- Insulating base of a three-pole 480 V knife switch in a steel box; test 2,000 V.
- Datum: deck at the middle stab; x toward the fuses, z up. Poles at y 0, ±57.
- Box: floor at z -20, M5 at x -16, 146, y ±74; openings 24 x 21 at each stab. End wall at x -41.5.
- Stabs, 16 x 12.1, hang through the openings; shroud them to z -66.
- Copper straps, per pole: M5 at x/y 0/-14, 35/0, 113/0, 128/0; rivet heads beneath 19/0, 88/-14, 147/0.
- Blades, 2.5 thick, pivot at x 88, z 44. Their crossbar, 28 over its 10 mm wide buffers, stops 16 degrees either side of upright; throws of 2 J.
- Arc chute legs, 10 x 1.5, at x -18, 36, y ±11.75 per pole. A shield covers x -27 to 53 at z 80, held by M5 at x -14, 46, y ±28.5; gas leaves behind it.
- No finger may reach the stab side. Fuses end at x 139.
- 1,500 a year.

Walls and shrouds have to insulate, and no sheet gives them and the threads in one piece. So this is a bakelite compression moulding with 1 degree of draft and brass M5 inserts moulded in.

- **Deck:** 4 mm thick, with a 12 mm skirt. Bosses under the live inserts are closed by 4 mm of bakelite and end 5 mm above the steel floor.
- **Noses:** they run 66.5 mm down round the stabs, with walls about 2 mm thick.
- **Cells:** walls 80 mm high enclose each live stab and jaw. Blades enter by slots 8 mm wide at the top and narrower below, too small for a finger. The rear wall stands about 4 mm clear of the shield's edge, which leaves the vent.
- **Stops:** a notch across the dividers has flanks leaning 16 degrees, so the buffers land flat. There the dividers thicken from 5 to 12 mm at the foot.
- **Pockets,** 2.2 mm deep, take rivet heads and chute legs. Short ribs stop the fuses.

CAD program (CadQuery, mm):

```python
"""Line base. What stays live at OFF lies in three walled cells under the shield, which vent toward the end wall.

Here x counts from the middle of the box: the middle stab stands at x = -172. The deck is z = 0.
"""

import math

import cadquery as cq

SHEET = 1.5
BOARD = 1.5
INSERT_D = 7
INSERT_L = 11
STAND = 75
FLOOR = STAND + SHEET
POLE_PITCH = 57
STAB_X = -172
NOSE_TIP = 30
POLES, BETWEEN = (-POLE_PITCH, 0, POLE_PITCH), (-POLE_PITCH / 2, POLE_PITCH / 2)
BASE_H, BASE_W, BASE_WALL, SKIRT, BOSS_D, DRAFT = 20, 172, 4, 12, 12, 1
DECK = FLOOR + BASE_H
CONTACT_W, STRAP_W, RIVET_PITCH = 16, 18, 7
TAB_SCREW = 14
NOSE, CHIMNEY = (23, 20), (19.2, 16)
JAW_X = -153
PIVOT_X = -84
PIVOT_H = 44
BLADE_SWING = 32
LEAN = BLADE_SWING / 2
BAR_R = 20.5
BAR_W = 18
BUFFER_T = 5
LAND = (16, 12)
STAB_SCREWS, POST_SCREWS = [(STAB_X, -TAB_SCREW), (-137, 0)], [(-59, 0), (-44, 0)]
FUSE_X = 37
CLIP_GAP = 108
STOP_GAP = 141.2
CLIP_XS = (FUSE_X - (CLIP_GAP + CONTACT_W) / 2, FUSE_X + (CLIP_GAP + CONTACT_W) / 2)
LINE_BASE = (-208, -13)
LINE_FEET = [(x, y) for x in (-188, -26) for y in (-74, 74)]
BARRIER_T, BARRIER_H, LOW_BARRIER_H, STOP_H = 5, 80, 42, 26
GUARD_X = -126
GUARD_Y = 80.5
BLADE_SLOT = 8
BLADE_SILL = 16
CHUTE_X = -171
CHUTE_W = 22
TONGUE = 10
CHEEK_LEGS, CHEEK_Y, SOCKET, POCKET = (-19, 35), (CHUTE_W + BOARD) / 2, (TONGUE + 0.5, BOARD + 0.5), 2.2
SHIELD_W = 167
SHIELD_SCREWS = [(x, y) for x in (-186, GUARD_X) for y in BETWEEN]


def drafted(size, places, height):
    """Moulded ribs (length, width) or bosses (diameter) that narrow away from z = 0."""
    sketch = cq.Workplane("XY").pushPoints(places)
    sketch = sketch.rect(*size) if isinstance(size, tuple) else sketch.circle(size / 2)
    ribs = sketch.extrude(abs(height), taper=DRAFT)
    return ribs if height > 0 else ribs.mirror("XY")


def cored(size, places, z, depth):
    return drafted(size, places, depth).translate((0, 0, z))


def insert_rooms(places, z, depth):
    return cq.Workplane("XY", origin=(0, 0, z)).pushPoints(places).circle(INSERT_D / 2).extrude(depth)


def each_pole(places):
    return [(x, pole + y) for pole in POLES for x, y in places]


LINE_INSERTS = [
    (LINE_FEET, -BASE_H, INSERT_L),
    (each_pole(STAB_SCREWS + POST_SCREWS), 0, -INSERT_L),
    (SHIELD_SCREWS, BARRIER_H, -INSERT_L),
]


def base(ends, feet, screws, rivets, stop_x):
    """A skirted deck (z = 0) on four feet, with fuse stops. Closed bosses keep live inserts from the floor."""
    long, middle, gate = ends[1] - ends[0], [(sum(ends) / 2, 0)], STRAP_W + 0.6
    return (
        drafted((long, BASE_W), middle, -SKIRT)
        .cut(cored((long - 2 * BASE_WALL, BASE_W - 2 * BASE_WALL), middle, -SKIRT, SKIRT - BASE_WALL))
        .union(drafted(BOSS_D, feet, -BASE_H))
        .union(drafted(BOSS_D, each_pole(screws), -INSERT_L - BASE_WALL))
        .union(drafted((BASE_WALL, POLE_PITCH - gate), [(stop_x, y) for y in BETWEEN], STOP_H))
        .union(drafted((BASE_WALL, 12), [(stop_x, s * (POLE_PITCH + gate / 2 + 6)) for s in (-1, 1)], STOP_H))
        .cut(cored((2 * RIVET_PITCH, RIVET_PITCH), each_pole(rivets), 0, -POCKET))
    )


def chimneys():
    """The passages for the stabs, through the noses."""
    return drafted(CHIMNEY, each_pole([(STAB_X, 0)]), NOSE_TIP - DECK)


start, end = LINE_BASE[0] + 1, LINE_BASE[1] - 1
back = start + BARRIER_T / 2
rivets = [(JAW_X, 0), (PIVOT_X, -TAB_SCREW), (CLIP_XS[0], 0)]
lean = math.radians(LEAN)
flank = [
    (
        (BAR_W / 2 + BUFFER_T) * math.cos(lean) + r * math.sin(lean),
        r * math.cos(lean) - (BAR_W / 2 + BUFFER_T) * math.sin(lean),
    )
    for r in (BAR_R - 5, BAR_R + 30)
]

# the crossbar's buffers land on this notch's flanks
notch = (
    cq.Workplane("XZ", origin=(PIVOT_X, 0, PIVOT_H))
    .polyline(flank + [(-x, y) for x, y in reversed(flank)])
    .close()
    .extrude(BASE_W, both=True)
)
step = (
    cq.Workplane("XZ")
    .polyline([(PIVOT_X + 33, BARRIER_H), (PIVOT_X + 50, LOW_BARRIER_H), (end, LOW_BARRIER_H), (end, BARRIER_H)])
    .close()
    .extrude(BASE_W, both=True)
)

line = (
    base(LINE_BASE, LINE_FEET, STAB_SCREWS + POST_SCREWS, rivets, FUSE_X - (STOP_GAP + BASE_WALL) / 2)
    .union(drafted(NOSE, each_pole([(STAB_X, 0)]), NOSE_TIP - DECK))
    .cut(chimneys())
    .union(drafted((BARRIER_T, SHIELD_W), [(back, 0), (GUARD_X, 0)], BARRIER_H))
    .union(drafted((GUARD_X - back + 3, BARRIER_T), [((back + GUARD_X) / 2, s * GUARD_Y) for s in (-1, 1)], BARRIER_H))
    .union(drafted((end - start - 1, BARRIER_T), [((start + end + 1) / 2, y) for y in BETWEEN], BARRIER_H))
    # too narrow for a finger
    .cut(cored((2 * BARRIER_T, BLADE_SLOT), each_pole([(GUARD_X, 0)]), BARRIER_H, BLADE_SILL - BARRIER_H))
    .union(drafted(BOSS_D + 2, SHIELD_SCREWS, BARRIER_H))
    .union(drafted(LAND, [(PIVOT_X + s * 24, y) for s in (-1, 1) for y in BETWEEN], BARRIER_H))
    .cut(notch)
    .cut(step)
    .cut(cored(SOCKET, each_pole([(CHUTE_X + x, s * CHEEK_Y) for x in CHEEK_LEGS for s in (-1, 1)]), 0, -POCKET))
)
for places, z, depth in LINE_INSERTS:
    line = line.cut(insert_rooms(places, z, depth))

result = line
```
